Needed: 12 a year of the underside fairing of a towed, free-flooding survey vehicle, 2,108 mm long and 533 wide. x runs from the nose, y from the centreline; depths are from the frame's middle plane.
- It closes against the frame's underside, 4 mm deep.
- In the bow it encloses a steel tray, x = 256 to 600, 270 mm wide and 208 deep.
- A wear plate outside is screwed to that tray through it, by six M6 at x = 271 and 585, y = 0 and ±95.
- The tray has seats for four 100 mm projectors, sold as an option, 140 x 116 mm apart about x = 428. They look down.
- A sloping 50 mm probe dips out 59 mm to starboard, its tip at x = 960.
- Sonar arrays on both sides, x = 654 to 1,268, look out and up to 40 degrees down. At the steepest, the rows' lower edge is at y = 221, 58 mm deep.
- Eleven M6 seam screws, 20 mm deep: three at the nose, at y = 0 and ±163, are fixed; the rest, on each side at x = 217, 588, 1,369 and 1,770, travel with the cover.
- Water must drain on deck. 2 to 50 °C.

The shape is deep but hardly loaded, because the tray carries the wear plate. Vacuum-formed HDPE, 6 mm thick, suits that and survives being dragged over a rail. Forming over a plug wants draft and soft edges: the sides lean 3 degrees, and the chin runs out aft in a ramp.

The chin's flat sole is 214 mm deep outside, so its inside just clears the tray. The wear plate's screws pass through 13 mm holes. An M6 screw has 3.5 mm each way there, and HDPE, fixed at the nose, moves about 3 at the aft row. No sleeves keep the wear plate from pinching the cover, so that slide is to be tested.

One window of 270 x 220 mm serves all four projectors, which span 240 x 216. The probe has an opening of 150 x 60 mm, long because it lies aslant. The sonar openings start at y = 224. At 40 degrees down, the lowest row still looks out over their edge. Five 20 mm holes along the belly let water in and out.

The model, in FreeCAD:

```python
"""Lower cover. It is drawn keel up: z is the depth, and starboard lies at -y."""

import math
import FreeCAD as App
import Part
from FreeCAD import Vector

HALF_BEAM = 266.5
HUMP_R = 192
HUMP_TAPER_X, HUMP_TAPER, HUMP_KNUCKLE, HUMP_END_X = 1610, 0.26, 120, 2045
LOBE_R, LOBE_NOSE_X = 86, 180
LOBE_TAPER_X, LOBE_TAPER, LOBE_KNUCKLE, LOBE_END_X = 1560, 0.35, 230, 1990
HUMP_SQUASH, LOBE_SQUASH = {1: 1.1, -1: 1.08}, {1: 0.97, -1: 1.22}  # upper and lower cover
CHIN_DEPTH, CHIN_RAKE, CHIN_CORNER_R, CHIN_END_X, CHIN_RAMP = 214, 120, 106, 775, 2.2
VALLEY, VALLEY_FLARE, CHIN_EDGE, RAMP_BLEND = 55, 220, 50, 80  # widths of the blends; the valley widens toward the chin
BAND, DRAFT = 26, 3  # the straight band on each side of the seam
RIBS, RIB_POINTS, NOSE_FAN, TAIL_FAN, SKIRT = 90, 30, 620, 650, 30  # the lofts, which run on past the seam
WALL, PLATE_T = 6, 8
STRIP_T = 4
SKIN_GAP = 0.2  # between a formed wall and what is screwed to it
DECK = PLATE_T / 2
RIM = {1: DECK + STRIP_T, -1: DECK + SKIN_GAP}
BAY_X0 = 652
BAY_X1 = 1270
OPENING_X0, OPENING_X1 = BAY_X0 - 2, BAY_X1 + 5  # the bays' ends leave room for the covers' growth
BAY_UNDER_Y = 224
BAY_REACH = 90
BAY_CORNER_R = 11
FLOOD_XS, FLOOD_D = (1000, 1120, 1240, 1360, 1480), 20
CHIN_WINDOW_L, CHIN_WINDOW_W, CHIN_WINDOW_R = 270, 220, 20
PROBE_WAY_X, PROBE_WAY_L, PROBE_WAY_W = 912, 150, 60  # the CTD's cell stands out through it
SEAM_SCREW_Z, SEAM_CHEEK_Y, SEAM_XS, SEAM_HOLE = 20, 163, (217, 588, 1369, 1770), 7
BLOCK_W = 12
CHIN_X = 428
CHIN_HOLE = 13
CHIN_SCREWS = [(x, y) for x in (-157, 157) for y in (-95, 0, 95)]
RAIL_Y = 110
STRINGER_W = 40
PROBE_CLAMP_H = 62
HANGER_Y = RAIL_Y - STRINGER_W / 2
LARGE_WASHER = {6: (6.4, 18, 1.6), 8: (8.4, 24, 2)}
SIDES = (-1, 1)
UP = Vector(0, 0, 1)
FORE = (-1, 0, 0)
KEEL_UP = App.Rotation(Vector(1, 0, 0), 180)


def polar(radius, angle):
    return radius * math.cos(math.radians(angle)), radius * math.sin(math.radians(angle))


def blend(a, b, width):
    """The nearer of two faces, with a fillet of that width between them."""
    return min(a, b) - max(width - abs(a - b), 0) ** 3 / (6 * width * width)


def rounded(a, b, width):
    """The corner where two faces meet, rounded over that width."""
    return max(a, b) + max(width - abs(a - b), 0) ** 2 / (4 * width)


def past(value, knuckle=0):
    """How far value lies beyond zero, eased over the knuckle."""
    return -blend(-value, 0, knuckle) if knuckle else max(value, 0)


def outside(point, side):
    """How far a point lies outside the upper (1) or the lower (-1) cover."""
    x, y, height = point[0], abs(point[1]), point[2] * side
    rise = past(height - BAND)
    radius = HUMP_R - HUMP_TAPER * past(x - HUMP_TAPER_X, HUMP_KNUCKLE)
    centre = math.hypot(past(HUMP_R - x) * (side > 0), past(x - HUMP_END_X), y, rise * HUMP_SQUASH[side]) - radius
    share = rise / (CHIN_DEPTH - BAND) * (side < 0)
    share = 1.6 * share * share / (share + 0.6)  # of the way down the chin, eased out of the band
    if side < 0:
        corner = HUMP_R - (HUMP_R - CHIN_CORNER_R) * share
        chin = math.hypot(past(CHIN_RAKE * share + corner - x), past(y - HUMP_R + corner)) - corner
        ramp = (x - CHIN_END_X - CHIN_RAMP * (CHIN_DEPTH - height)) / math.hypot(1, CHIN_RAMP)
        centre = rounded(chin, blend(centre, ramp, RAMP_BLEND), CHIN_EDGE)
    lobe_y = HALF_BEAM - LOBE_R - LOBE_TAPER * past(x - LOBE_TAPER_X, LOBE_KNUCKLE)
    lobe = math.hypot(past(LOBE_NOSE_X - x), past(x - LOBE_END_X), past(y - lobe_y), rise * LOBE_SQUASH[side]) - LOBE_R
    whole = blend(centre, lobe, VALLEY + VALLEY_FLARE * share) + height * math.tan(math.radians(DRAFT))
    return rounded(whole, height - CHIN_DEPTH, CHIN_EDGE) if side < 0 else whole


def skin(start, way, side=1):
    """The point where a line from inside meets the cover's outer face, and the face's normal there."""
    near, far = 0, 600
    while far - near > 0.0002:
        middle = (near + far) / 2
        point = [s + middle * w for s, w in zip(start, way)]
        near, far = (middle, far) if outside(point, side) < 0 else (near, middle)
    slope = [sum(s * outside([v + 0.01 * s * (i == k) for i, v in enumerate(point)], side) for s in SIDES) for k in range(3)]
    return Vector(*point), Vector(*slope).normalize()


def rib(x, side, inset):
    """One section of the loft, inset from the outer face; toward each end the ribs lean over until they lie flat."""
    lean = 90 * (past(1 - (LOBE_END_X - x) / TAIL_FAN) ** 2 - past(1 - (x - LOBE_NOSE_X) / NOSE_FAN) ** 2)
    up = Vector(math.sin(math.radians(lean)), 0, side * math.cos(math.radians(lean)))
    half = []
    for k in range(RIB_POINTS + 1):
        across, high = polar(1, 90 * k / RIB_POINTS)
        point, normal = skin((x, 0, -side * SKIRT), tuple(up * high + Vector(0, across, 0)), side)
        half.append(point - (Vector(normal.x, normal.y, 0) if k == 0 or abs(lean) > 89 else normal) * inset)
    line = [Vector(p.x, s * p.y, side * p.z) for s, points in ((1, half), (-1, half[-2::-1])) for p in points]
    curve = Part.BSplineCurve()
    curve.interpolate(Points=line, Parameters=[float(k) for k in range(len(line))])
    return Part.Wire([curve.toShape(), Part.LineSegment(line[-1], line[0]).toShape()])


def hull_loft(side, inset):
    ribs = [rib(LOBE_NOSE_X + (LOBE_END_X - LOBE_NOSE_X) * k / RIBS, side, inset) for k in range(RIBS + 1)]
    return Part.makeLoft(ribs, True, False, False, 8)


def hull(side, inset):
    """The solid body of one cover, crown up, as it lies on its plug."""
    above = Part.makeBox(2500, 4 * HALF_BEAM, 2 * CHIN_DEPTH, Vector(-200, -2 * HALF_BEAM, RIM[side]))
    return hull_loft(side, inset).common(above)


def standing(point, normal, radius, side, way):
    """A place on the cover's face for a flat piece of that radius, outside (way 1) or inside (-1) the wall."""
    level = normal.cross(UP).normalize() * radius
    sag = max(0, *(-way * outside(tuple(point + level * k), side) for k in SIDES))
    return point + normal * (way * (sag + SKIN_GAP / 2 + WALL * (way < 0)))


seam_points = [skin((HUMP_R, 0, 0), FORE), *(skin((HUMP_R, s * SEAM_CHEEK_Y, 0), FORE) for s in SIDES),
               *(skin((x, 0, 0), (0, s, 0)) for x in SEAM_XS for s in SIDES)]
seam_ways = [(p, Vector(n.x, n.y, 0).normalize()) for p, n in seam_points]
seam_blocks = [(standing(p, n, BLOCK_W / 2, 1, -1) - n * (SKIN_GAP / 2), n) for p, n in seam_ways]


def block_mouth(block, n, side):
    """The mouth of a seam block's upper or lower thread, and the way it faces."""
    along, rise = polar(1, DRAFT)
    mouth = block - n * (SEAM_SCREW_Z * math.tan(math.radians(DRAFT))) + UP * (side * SEAM_SCREW_Z)
    return mouth, n * along + UP * (side * rise)


def seam_seat(mouth, way, side):
    """Where the washer of a seam screw lies on the cover, and the way it faces."""
    return standing(skin(tuple(mouth), tuple(way), side)[0], way, LARGE_WASHER[6][1] / 2, side, 1), way


seam_seats = [seam_seat(*block_mouth(block, n, -1), -1) for block, n in seam_blocks]
PROBE_Y = HANGER_Y - PROBE_CLAMP_H / 2


def window(x, y, length, width, radius):
    """A cutter with rounded corners, centred on x and y."""
    block = Part.makeBox(length, width, 2 * CHIN_DEPTH, Vector(x - length / 2, y - width / 2, 0))
    return block.makeFillet(radius, [e for e in block.Edges if e.BoundBox.ZLength > CHIN_DEPTH])


def drill(x, y, diameter):
    return Part.makeCylinder(diameter / 2, 2 * CHIN_DEPTH, Vector(x, y, 0))


cover = hull(-1, 0).cut(hull_loft(-1, WALL))

# array bays
cutters = [window((OPENING_X0 + OPENING_X1) / 2, s * (BAY_UNDER_Y + BAY_REACH / 2),
                  OPENING_X1 - OPENING_X0, BAY_REACH, BAY_CORNER_R) for s in SIDES]
cutters.append(window(PROBE_WAY_X, -PROBE_Y, PROBE_WAY_L, PROBE_WAY_W, CHIN_WINDOW_R))
# the window under the projectors' place
cutters.append(window(CHIN_X, 0, CHIN_WINDOW_L, CHIN_WINDOW_W, CHIN_WINDOW_R))
cutters += [drill(x, 0, FLOOD_D) for x in FLOOD_XS]
cutters += [drill(CHIN_X + x, y, CHIN_HOLE) for x, y in CHIN_SCREWS]
for seat, way in seam_seats:
    cutters.append(Part.makeCylinder(SEAM_HOLE / 2, 2 * WALL, KEEL_UP.multVec(seat), KEEL_UP.multVec(way * -1)))

result = cover.cut(cutters)
Part.show(result)
```
